Two of these pins hang a hoist's frame from the two side plates of its trolley. Distances are from the pin's middle, the same at both ends.

- Frame lugs from 47 to 55, side plates from 58 to 66, all with holes of 20.25. A sleeve bored 20.5 sits on the pin between the lugs.
- The side plates must be clamped against the washers between them and the lugs, by a washer 3 thick and an M16 locking nut 19.2 high at each end.
- A fitter must be able to hold the pin while either nut is turned.
- Worst load on one pin: 3.6 kN, shared by both ends.
- Make 60 a year; damp air.

Each end carries 1.8 kN over the 11 mm between the middles of lug and plate, about 20 N m. A 20 mm bar has a section modulus of 785 mm³, so that is 25 MPa, which C45 takes easily. The diameter fills the holes with little slack.

The thick shank stops 1.5 short of the plate's outer face. The washer therefore bears on the plate and not on the pin's shoulder, and the nut really clamps. From there the pin drops to an M16 thread with a runout groove, and it ends 26 beyond the plate, enough for washer and nut.

A round pin would spin under a locking nut, so both ends have an 8 mm hexagon socket. Bright bar is turned down at the ends only, then zinc plated.

The model, in FreeCAD:

```python
"""Load pin."""

import math
import FreeCAD as App
import Part
from FreeCAD import Vector

SIDE_Y = 58
SIDE_T = 8
SIDE_OUT = SIDE_Y + SIDE_T
PIN_D = 20
PIN_THREAD = 16
PIN_OUT = 26
PIN_SOCKET = 8
Z = Vector(0, 0, 1)
SIDES = (-1, 1)


def polar(r, angle):
    return r * math.cos(math.radians(angle)), r * math.sin(math.radians(angle))


def outline(points):
    """A face through points."""
    return Part.Face(Part.makePolygon(points + points[:1]))


def turned(corners):
    """A body of revolution about z, from its half section (diameter, z)."""
    return outline([Vector(d / 2, 0, z) for d, z in corners]).revolve(Vector(0, 0, 0), Z, 360)


def socket_hole(flats):
    """The diameter of the hole that a hexagon socket is broached in, and its depth to the rim and to the point."""
    d, deep = flats + 0.1, flats + 2
    return d, deep, deep + d / 2 * math.tan(math.radians(20))


def key_socket(flats, end, way):
    """For an ISO 2936 key, which holds a stud while its lock nut is run on."""
    d, deep, point = socket_hole(flats)
    hole = turned([(0, end), (d, end), (d, end + way * deep), (0, end + way * point)])
    return hole, hexagon(flats, *sorted((end, end + way * flats)))


def hexagon(flats, z0, z1):
    points = [Vector(*polar(flats / math.sqrt(3), 60 * k), z0) for k in range(6)]
    return outline(points).extrude(Z * (z1 - z0))


step, end = SIDE_OUT - 1.5, SIDE_OUT + PIN_OUT
half = [
    (PIN_D, step - 1),
    (PIN_D - 2, step),
    (PIN_THREAD - 3, step),
    (PIN_THREAD - 3, step + 3),
    (PIN_THREAD, step + 3),
    (PIN_THREAD, end - 1.5),
    (PIN_THREAD - 3, end),
    (0, end),
]
pin = turned([(d, -z) for d, z in reversed(half)] + half)
for s in SIDES:
    for tool in key_socket(PIN_SOCKET, s * end, -s):
        pin = pin.cut(tool)

result = pin.removeSplitter()
Part.show(result)
```
